A shielded cage on a circuit board holds four cable ports at 11 mm pitch, each 10.75 mm wide. Design the wall between two ports; it also ties the cage together. In mm, x runs back from the board's front edge and z up from its face.

- Mouth: x -7.
- Roof: z 12.05 to 12.30, slots at x -5.2, 15.85, 28.
- Floor: z 1.04 to 1.29, ending at x 10.6, slots at x -5.2, 3.5, 7.5.
- Rear cover: x 30.5 to 30.75, slots at z 2.5 and 10.3.
- All slots are 2.35 x 0.38.
- Board: 1.57 thick, 1.1 holes at x 3.5 and 16.8.
- Connectors on both sides, from x 10.6 back: grooves z 7.4 to 9.2, 0.7 deep. They slide in from the rear and must not drop before the board is fitted.

Cables pulled on both sides load the wall with 30 N forward. Each cage has three, so 60,000 a year.

The pitch leaves 0.25 mm between ports, so the wall is 0.25 mm stainless 304. At 60,000 a year it comes from a progressive die.

It ties three other sheets together with lugs 2.2 mm wide. Four are folded over after fitting: one in the roof, one in the floor and two in the rear cover. They hold the cage together at once. The front lugs, in roof and floor, and the rear one in the roof end flush, so they can be laser-welded and leave the outside smooth.

Two press-fit legs, 1.22 mm wide with an eye, go into the board. With 30 N on the wall, each eye section carries 15 / (0.25 x 0.84) = 71 MPa.

A tongue leans out 20° to each side into the connectors' grooves and holds them up. The tongues can't share one opening, so they stand at x 21 and 25, with 2 mm of sheet between them. Behind the floor the wall reaches down to 0.4 mm above the board.

The part in CadQuery (millimetres):

```python
"""Divider. Folded lugs tie it to roof, floor and rear cover; the flush ones are laser-welded in their slots."""

import cadquery as cq
from math import cos, radians, sin, tan

BOARD_T = 1.57
PORT_H = 10.76
CAGE_T = 0.25
MOUTH_X, REAR_X, CAGE_H, SKIRT_Z = -7, 30.75, 12.3, 0.4
LEG_XS = (3.5, 16.8)
LEG_W = 1.22
LEG_L = 2
LEG_SHOULDER = 2.2
EYE_W = 0.38
EYE_L = 1.2
LUG_XS = (-5.2, 15.85, 28)
LUG_W = 2.2
LUG_L = 1.1
FLOOR_LUG_X, COVER_LUG_ZS = 7.5, (2.5, 10.3)
LANCE_Z = 8.4
LANCE_W = 2
LANCE_L = 1.6
LANCE_RISE = 20
DIVIDER_LANCE_XS = (21, 25)
RECEPTACLE_X = 10.6
ROOF_Z = CAGE_H - CAGE_T
FLOOR_Z = ROOF_Z - PORT_H


def leg():
    """Eye-of-needle press-fit leg under its shoulder; the board's face is at 0."""
    half, point, shoulder = LEG_W / 2, -BOARD_T + 0.1, LEG_SHOULDER / 2
    return (
        cq.Workplane("XZ")
        .polyline([
            (-shoulder, FLOOR_Z), (-shoulder, 0), (-half, 0), (-half, point), (-half / 2.5, -LEG_L),
            (half / 2.5, -LEG_L), (half, point), (half, 0), (shoulder, 0), (shoulder, FLOOR_Z),
        ])
        .close()
        .moveTo(0, -BOARD_T / 2)
        .slot2D(EYE_L, EYE_W, 90)
        .extrude(CAGE_T / 2, both=True)
    )


def lance(side):
    """The opening in a wall at y = 0, and the tongue that leans out of it to that side to hold a receptacle up."""
    t, root, rise = CAGE_T, LANCE_Z - LANCE_L / 2, radians(LANCE_RISE)
    bend = root - 1.5 * t * tan(rise / 2)
    tip_y, tip_z = LANCE_L * sin(rise), root + LANCE_L * cos(rise)
    dy, dz = t / 2 * cos(rise), t / 2 * sin(rise)
    tongue = (
        cq.Workplane("YZ")
        .moveTo(side * t / 2, root - t)
        .lineTo(side * t / 2, bend)
        .tangentArcPoint((side * (1.5 * t - 2 * dy), bend + 2 * dz), relative=False)
        .lineTo(side * (tip_y + dy), tip_z - dz)
        .lineTo(side * (tip_y - dy), tip_z + dz)
        .lineTo(side * (1.5 * t - 4 * dy), bend + 4 * dz)
        .tangentArcPoint((-side * t / 2, bend), relative=False)
        .lineTo(-side * t / 2, root - t)
        .close()
        .extrude(LANCE_W / 2 - 0.01, both=True)
    )
    opening = cq.Workplane(origin=(0, 0, LANCE_Z)).box(LANCE_W, t, LANCE_L)
    return opening, tongue


def lug():
    """It rises from z = 0 through a slot in the next sheet."""
    t = CAGE_T
    return (
        cq.Workplane("YZ")
        .moveTo(-t / 2, 0)
        .lineTo(-t / 2, t / 2)
        .tangentArcPoint((-t, t), relative=False)
        .lineTo(-LUG_L, t)
        .lineTo(-LUG_L, 2 * t)
        .lineTo(-t, 2 * t)
        .tangentArcPoint((t / 2, t / 2), relative=False)
        .lineTo(t / 2, 0)
        .close()
        .extrude(LUG_W / 2, both=True)
    )


t = CAGE_T
front, middle, rear = LUG_XS

# It stands on the floor in front, and on its legs
divider = (
    cq.Workplane("XZ")
    .polyline([
        (MOUTH_X, FLOOR_Z), (RECEPTACLE_X, FLOOR_Z), (RECEPTACLE_X, SKIRT_Z),
        (REAR_X - t, SKIRT_Z), (REAR_X - t, ROOF_Z), (MOUTH_X, ROOF_Z),
    ])
    .close()
    .extrude(t / 2, both=True)
)
for x in LEG_XS:
    divider = divider.union(leg().translate((x, 0, 0)))

# Flush lugs
for x, z0 in ((front, FLOOR_Z - t), (rear, ROOF_Z)):
    flush = cq.Workplane(origin=(x, 0, (z0 + CAGE_H) / 2)).box(LUG_W, t, CAGE_H - z0)
    divider = divider.union(flush)

# Folded lugs
divider = divider.union(lug().translate((middle, 0, ROOF_Z)))
divider = divider.union(lug().rotate((0, 0, 0), (0, 1, 0), 180).translate((FLOOR_LUG_X, 0, FLOOR_Z)))
for z in COVER_LUG_ZS:
    divider = divider.union(lug().rotate((0, 0, 0), (0, 1, 0), 90).translate((REAR_X - t, 0, z)))

for x, side in zip(DIVIDER_LANCE_XS, (-1, 1)):
    opening, tongue = lance(side)
    divider = divider.cut(opening.translate((x, 0, 0))).union(tongue.translate((x, 0, 0)))

result = divider
```
